- Two of these, facing each other, stop 25 steel wafer frames as they are pushed into a cassette. Needed: 12,000 a year.
- Datum: centre of a seated frame, x in the direction of insertion, y to the side, z up from the cassette's bottom edge.
- The frame's rim is an arc of 114 mm radius; frames lie from z 11.4 to 125.6.
- The bar lies upright in a side plate's groove: x 54.85 to 63.15, floor at y 107.5, open at the bottom and straight up to z 132.8.
- Behind the groove the plate is 3.5 mm thick, with countersunk M2 holes at x 59, z 11 and z 121. The screws are 12 mm long.
- Frames must seat at the same depth every time and centre themselves.
- Rims wear the bar, so it must be replaceable. Rinse water must drain.

The rim arrives at a slant, so a square bar would meet it on a corner. At the groove the arc runs about 30° to the direction of insertion, and I give the bar a 30° bevel, 2.4 mm wide, that lies along it. Two facing bevels also centre the frame.

The section is 8 × 9 mm. The 9 mm brings the inner face to y 98.5; at 8 mm only 0.6 mm of bevel would be left to catch the rim. The 8 mm width leaves 0.3 mm of play in the groove.

That section is constant, so the bar is cut from extruded 6063 strip and anodised. At 126 mm long it runs from z 3 to z 129, past the first and last frames.

Two M2 threads, 110 mm apart, go right through, so chips and rinse water leave. The screws enter about 8.6 mm and end just short of the inner face. Undoing two screws changes a worn bar.

CAD program (CadQuery, mm):

```python
"""Stop bar. The inner face lies at y = 0, the bevel toward -x.

The origin here is x 59, y 98.5, z 66 from the brief's datum. The bar on the -y side is turned half round about x.
"""

from math import radians, sqrt, tan
import cadquery as cq

WIDTH = 222
DIE_R = 0.4  # corners of the extruded sections
PLATE_T = 9
INSIDE = WIDTH - 2 * PLATE_T
FRAME_R = 114  # the rim's arc, about the centre of a seated frame; STOP_X and STOP_Y are measured from there too
STOP_W = 8
STOP_T = 9
STOP_L = 126
STOP_X = 59
STOP_HOLES = (-55, 55)
STOP_GROOVE_DEPTH = 5.5
STOP_Y = INSIDE / 2 + STOP_GROOVE_DEPTH - STOP_T
BEVEL_ANGLE = 30  # the frame's rim seats on a bevel that lies along it
BEVEL_W = sqrt(FRAME_R**2 - STOP_Y**2) - (STOP_X - STOP_W / 2)
SCREW_D = 2
STOP_SECTION = [(STOP_W / 2, 0), (STOP_W / 2, STOP_T), (-STOP_W / 2, STOP_T),
                (-STOP_W / 2, BEVEL_W * tan(radians(BEVEL_ANGLE))), (BEVEL_W - STOP_W / 2, 0)]

result = (
    cq.Workplane("XY")
    .polyline(STOP_SECTION)
    .close()
    .extrude(STOP_L / 2, both=True)
    .edges("|Z")
    .fillet(DIE_R)
    .faces(">Y")
    .workplane(origin=(0, 0, 0))
    .pushPoints([(0, z) for z in STOP_HOLES])
    .hole(SCREW_D)
)
```
